A clamp screw presses down on the top edge of a bottle crate with 7.8 kN, at a place where only a flat skid, 35 mm wide and 10 thick, spans two posts. Something has to back the skid there. The posts are 35 mm square tubes with 255 mm clear between them; the screw stands 78 mm from the rear one and 5.5 mm outside the skid's middle line. The crate's wire side panel runs along the posts' inner faces and must stay clear; its upright wires reach 6.4 mm out between the posts, and end 86 mm below the skid's top. The crate is welded and painted, and lives in a damp cellar. With four in each machine, 480 a year are needed.

Alone, the skid would have to take 7.8 kN × 78 × 177/255 mm = 422 N m, which is over 700 MPa in a 10 mm flat. It would fold.

A rectangular tube of 25 × 35 × 2, set on edge under the skid, stiffens it for little weight. With its ends held by the welds it sees about 150 MPa, and 215 if they were free, before the skid helps at all. S235 is enough. The 25 mm width keeps it within the posts, 5 mm back from their inner faces. The side panel's upright wires reach further out than that, but end 41 mm below the tube.

It is sawn square to 255 mm and welded to both posts and the skid. That shuts it at both ends, so a 6 mm hole in the underside, at mid-length, vents it for welding. The bending there is less than under the screw.

The model, in build123d:

```python
"""Clamp bar. Backs the top skid between two posts, under the rear clamp screw"""

from build123d import *

VENT_D = 6
HOOP_TUBE = (35, 35, 2, 4)
TOP_TUBE = (25, 35, 2, 4)
HOOP_W = HOOP_TUBE[0]
LAYER_PITCH = 290
UP = (Align.CENTER, Align.CENTER, Align.MIN)
X, Y, Z = Vector(1, 0, 0), Vector(0, 1, 0), Vector(0, 0, 1)


def at(origin, z_dir=Z, x_dir=None):
    """The place that puts a piece's origin there, with its z (and x) along those directions."""
    x_dir = x_dir or (Y if abs(Vector(z_dir).X) > 0.9 else X)
    return Plane(origin, x_dir, z_dir).location


def through_front(section, places, d):
    """Holes through the -y wall of a tube, or through a flat bar, at (x, z)."""
    wall = section[2] if len(section) == 4 else section[1]
    return [((x, -section[1] / 2, z), (0, 1, 0), d, wall + 1) for x, z in places]


def vent(section, z):
    """Lets the hot air out of a tube that is welded shut at both ends."""
    return through_front(section, [(0, z)], VENT_D)


CLAMP_BAR_L = LAYER_PITCH - HOOP_W
CLAMP_BAR_VENT = vent(TOP_TUBE, CLAMP_BAR_L / 2)
section = TOP_TUBE
length = CLAMP_BAR_L
holes = CLAMP_BAR_VENT

width, height, wall, radius = section
with BuildPart() as part:
    with BuildSketch():
        RectangleRounded(width, height, radius)
        RectangleRounded(width - 2 * wall, height - 2 * wall, radius - wall, mode=Mode.SUBTRACT)
    extrude(amount=length)
    for point, way, d, depth in holes:
        with Locations(at(point, way)):
            Cylinder(d / 2, depth, align=UP, mode=Mode.SUBTRACT)

result = part.part
```
